The right side of a wheelchair user's head rests against a hard shell, and this part goes between the two. The shell's face is hollow, with a 150 mm radius about an upright axis and its deepest line 44 mm from the inner edge; its corners, measured outward from that edge and up from mid-height, are (0, −62), (88, −30), (92, 20), (86, 61) and (0, 57) mm. Two of the shell's screws lie under the part, in slots 21 mm high that run outward from the inner edge, so it is held by hook-and-loop tape and peels off to reach them. A leaning head presses with about 80 N for hours, sweat included, and 50 are used a year.

An 80 N load held for hours must be spread out, and the surface has to wipe clean. Closed-cell foam with a skin wipes clean, and its cut edges, which have no skin, don't soak up sweat. It also spreads the load, but not enough for hours without a break. The pad covers about 76 cm², so the mean pressure would be 80 N / 76 cm², about 10.5 kPa, if the head touched all of it; a round head touches less and presses harder. Skin's small vessels can close at about 4.3 kPa. To stay under that takes 80 N / 4.3 kPa, about 186 cm², which is twice the shell's whole face. So no pad on this shell is enough by itself: the chair's instructions must have the head lifted off it at least every half hour, and the skin checked daily.

I cut it flat from 6 mm sheet and roll it hot to the shell's 150 mm hollow. If it were forced into the curve cold, it would keep trying to flatten and lift at its edges. The flat outline is worked out at mid-thickness, so that it comes out right once curved.

It follows the shell's five corners but stays 5 mm inside them. A pad that is stuck on slightly askew then still doesn't overhang the shell. Finished, it is about 81 mm wide along the curve and 109 mm high.

CAD program (build123d, mm):

```python
"""Right head pad. x = 0 is the shell's inner edge, and outward is -x; y runs up from mid-height, and z from the shell's deepest line toward the head.
The tape behind the pad isn't drawn."""

import math
from collections import namedtuple
from build123d import *

CORE_T = 20  # width of the chair's arm plates; only the forearm pad's notch uses it


def spans(corners):
    """The straights and arcs (start, middle, end) of a closed outline through corners (u, v, radius)."""
    points = [Vector(c[0], c[1]) for c in corners]
    count = len(points)
    sides = [points[(k + 1) % count] - points[k] for k in range(count)]
    turns = [math.radians(sides[k - 1].get_angle(sides[k])) for k in range(count)]
    backs = [(c[2] if len(c) > 2 else 0) * math.tan(t / 2) for c, t in zip(corners, turns)]
    room = [min(1, 0.97 * sides[k].length / max(backs[k] + backs[(k + 1) % count], 1e-9)) for k in range(count)]
    backs = [b * min(room[k - 1], room[k]) for k, b in enumerate(backs)]
    out = []
    for k, p in enumerate(points):
        before, after = sides[k - 1].normalized(), sides[k].normalized()
        if backs[k] > 1e-6:
            out.append((p - before * backs[k], p + (after - before).normalized() * backs[k] * math.tan(turns[k] / 4), p + after * backs[k]))
        a, b = p + after * backs[k], p + sides[k] - after * backs[(k + 1) % count]
        out.append((a, None, b))
    return out


def edges_of(corners):
    return [Edge.make_three_point_arc(a, m, b) if m else Edge.make_line(a, b) for a, m, b in spans(corners)]


def inset(corners, by, least=5):
    """An anticlockwise outline with each side moved inward; by is one size, or one for each side."""
    count = len(corners)
    by = by if isinstance(by, (list, tuple)) else [by] * count
    ways = [(Vector(*corners[(k + 1) % count][:2]) - Vector(*corners[k][:2])).normalized() for k in range(count)]
    out = []
    for k, c in enumerate(corners):
        a, b = ways[k - 1], ways[k]
        move = (b * by[k - 1] - a * by[k]) / a.cross(b).Z
        out.append((c[0] + move.X, c[1] + move.Y, max(c[2] - (by[k - 1] + by[k]) / 2, min(least, c[2]))))
    return out


def skin(layers, wall=0.0):
    """A solid ruled through layers (anticlockwise outline, surface) from below upward, closed by the first and last surface.
    With wall, it is the room inside a skin of that thickness."""
    step, fine, margin = 1e-3, 6, 12
    paths = [edges_of(corners) for corners, _ in layers]

    def lift(k, span, t):
        p = paths[k][span].position_at(t)
        return layers[k][1](p.X, p.Y)

    def cap_normal(k, u, v):
        place = layers[k][1]
        return (place(u + step, v) - place(u, v)).cross(place(u, v + step) - place(u, v)).normalized() * (1 if k else -1)

    def point(k, span, t):
        here = lift(k, span, t)
        if not wall:
            return here
        way, flat = lift(k, span, t + step) - here, paths[k][span].position_at(t)
        below = way.cross(here - lift(k - 1, span, t)).normalized() if k else cap_normal(k, flat.X, flat.Y)
        above = way.cross(lift(k + 1, span, t) - here).normalized() if k + 1 < len(layers) else cap_normal(k, flat.X, flat.Y)
        return here - (below + above) * (wall / (1 + below.dot(above)))

    def ring(k):
        rows = [[point(k, span, i / fine) for i in range(fine)] for span in range(len(paths[k]))]
        return [row + [rows[(span + 1) % len(rows)][0]] for span, row in enumerate(rows)]

    def curve(row):
        return Edge.make_spline(row, parameters=list(range(fine + 1)))

    rows = [ring(k) for k in range(len(layers))]
    rims, faces = [[curve(row) for row in layer] for layer in rows], []
    for k in (0, len(layers) - 1):
        us, vs = [c[0] for c in layers[k][0]], [c[1] for c in layers[k][0]]
        grid = [[(min(us) - margin + (max(us) - min(us) + 2 * margin) * i / 12, min(vs) - margin + (max(vs) - min(vs) + 2 * margin) * j / 12) for j in range(13)] for i in range(13)]
        sheet = Face.make_surface_from_array_of_points([[layers[k][1](u, v) - cap_normal(k, u, v) * wall for u, v in row] for row in grid], tol=0.005)
        plan = Face(Wire([curve([Vector(p.X, p.Y, -600) for p in row]) for row in rows[k]]))
        cap = sheet.intersect(Solid.extrude(plan, (0, 0, 1200))).faces()[0]
        faces.append(cap)
        for span, row in enumerate(rows[k]):
            edge = min(cap.edges(), key=lambda e: (e.position_at(0.5) - row[fine // 2]).length)
            rims[k][span] = edge
    for low, high in zip(rims, rims[1:]):
        for a, b in zip(low, high):
            if (a.position_at(1) - a.position_at(0)).dot(b.position_at(1) - b.position_at(0)) < 0:
                b = b.reversed()
            faces.append(Face.make_surface_from_curves(a, b))
    return Solid(Shell(faces)).fix()


GLUE_LINE = 0.1


def ring(outer, bore, length):
    with BuildPart() as piece:
        with BuildSketch():
            Circle(outer / 2)
            Circle(bore / 2, mode=Mode.SUBTRACT)
        extrude(amount=length)
    return piece.part


LINK_T = 6
LINK_GAP = CORE_T + 0.4
LINK_SPAN = LINK_GAP + 2 * LINK_T
Dish = namedtuple("Dish", "corners bevels front back rim pad")
PAD_INSET = 5
HEAD = Dish([(0, -62, 5), (88, -30, 20), (92, 20, 300), (86, 61, 16), (0, 57, 5)], [9, 8, 8, 8, 4], (44, 0, 150), (-21, 40, 330, 0, 1100), 4, 6)
UPPER_BACK = Dish([(34, -140, 5), (170, -140, 24), (197, 105, 500), (189, 174, 45), (115, 193, 400), (34, 198, 5)], [27, 14, 15, 20, 20, 12], (0, 0, 830), (-35, 30, 640, 40, 2400), 5, 8)
LUMBAR = Dish([(34, -106, 5), (156, -70, 36), (165, 20, 400), (156, 96, 30), (34, 107, 5)], [15, 11, 11, 14, 7], (0, 0, 400), (-38, 0, 560, 0, 2500), 5, 8)
THIGH = Dish([(33, 132, 6), (140, 116, 200), (205, 148, 50), (205, 270, 600), (170, 440, 400), (118, 548, 60), (33, 548, 14)], [16, 17, 19, 20, 20, 40, 6], (85, 10, 237), (-46, 70, 400, 335, 1900), 6, 8)
CALF = Dish([(-28, -340, 12), (28, -340, 12), (58, -100, 500), (54, -36, 42), (-54, -36, 42), (-58, -100, 500)], [10, 11, 13, 22, 13, 11], (0, 26, 120), (-24, 0, 150, -200, 12000), 7, 8)
UPPER_ARM = Dish([(-35, 40, 6), (35, 40, 6), (36, 100, 400), (34, 168, 12), (-34, 168, 12), (-36, 100, 400)], [10, 8, 8, 10, 8, 8], (0, 42, 120), (12, 0, 170, 100, 2500), 5, 6)
FOREARM = Dish([(-14, -380, 10), (14, -380, 10), (36, -295, 300), (42, -52, 22), (-42, -52, 22), (-36, -295, 300)], [22, 7, 11, 22, 11, 7], (0, 23, 150), (-36, 0, 80, -130, 3000), 9, 6)
BACK_CUSHION = [(36, -84, 4), (138, -64, 14), (150, 100, 400), (137, 150, 18), (36, 156, 4)]
THIGH_CUSHION = [(60, 172, 6), (176, 176, 30), (182, 256, 200), (92, 540, 8), (54, 540, 6)]
SEAT_PAN_T = 4
SEAT_PAN_LIFT = 8
SEAT_PAN_FROM = 160
SEAT_PAN_TO = 556
SEAT_PAN = [(40, SEAT_PAN_FROM, 8), (198, SEAT_PAN_FROM, 36), (198, 320, 400), (165, 445, 400), (116, SEAT_PAN_TO, 54), (40, SEAT_PAN_TO, 8)]
Pad = namedtuple("Pad", "flat front t")  # its outline as cut, from the lowest line of the cylinder that it lies on


def pad_for(shell, corners=None, lift=0, t=None, side=1):
    u0, w0, r = shell.front
    t, r = t or shell.pad, r - lift - GLUE_LINE
    flat = [(side * (r - t / 2) * math.asin((u - u0) / r), v, corner) for u, v, corner in corners or inset(shell.corners, PAD_INSET, 3)]
    return Pad(flat[::side], (side * u0, w0 + lift + GLUE_LINE, r), t)


FOREARM_EDGE = inset(FOREARM.corners, PAD_INSET, 3)
ELBOW_NOTCH = [(side * (LINK_SPAN / 2 + 1.5), v, 3) for side, v in ((1, FOREARM_EDGE[3][1]), (1, -91), (-1, -91), (-1, FOREARM_EDGE[3][1]))]  # in the forearm pad, for the chair's elbow
PADS = {"Calf pad": pad_for(CALF), "Upper arm pad": pad_for(UPPER_ARM), "Forearm pad": pad_for(FOREARM, FOREARM_EDGE[:4] + ELBOW_NOTCH + FOREARM_EDGE[4:])}
SEAT_PAD_LIFT = SEAT_PAN_LIFT + SEAT_PAN_T
for hand, sign in (("Left", 1), ("Right", -1)):
    PADS |= {f"{hand} head pad": pad_for(HEAD, side=sign), f"{hand} back pad": pad_for(UPPER_BACK, side=sign), f"{hand} back cushion": pad_for(UPPER_BACK, BACK_CUSHION, UPPER_BACK.pad + GLUE_LINE, 10, sign),
             f"{hand} lumbar pad": pad_for(LUMBAR, side=sign), f"{hand} thigh pad": pad_for(THIGH, SEAT_PAN, SEAT_PAD_LIFT, side=sign),
             f"{hand} thigh cushion": pad_for(THIGH, THIGH_CUSHION, SEAT_PAD_LIFT + THIGH.pad + GLUE_LINE, 10, sign)}


def point(place, at=(0, 0, 0)):
    return list((place * Pos(*at)).position)


pad = PADS["Right head pad"]

u0, w0, r = pad.front

def lay(radius):
    return lambda s, v: Vector(u0 + radius * math.sin(s / (r - pad.t / 2)), v, w0 + r - radius * math.cos(s / (r - pad.t / 2)))

with BuildPart() as piece:
    add(skin([(pad.flat, lay(r)), (pad.flat, lay(r - pad.t))]))

result = piece.part
```
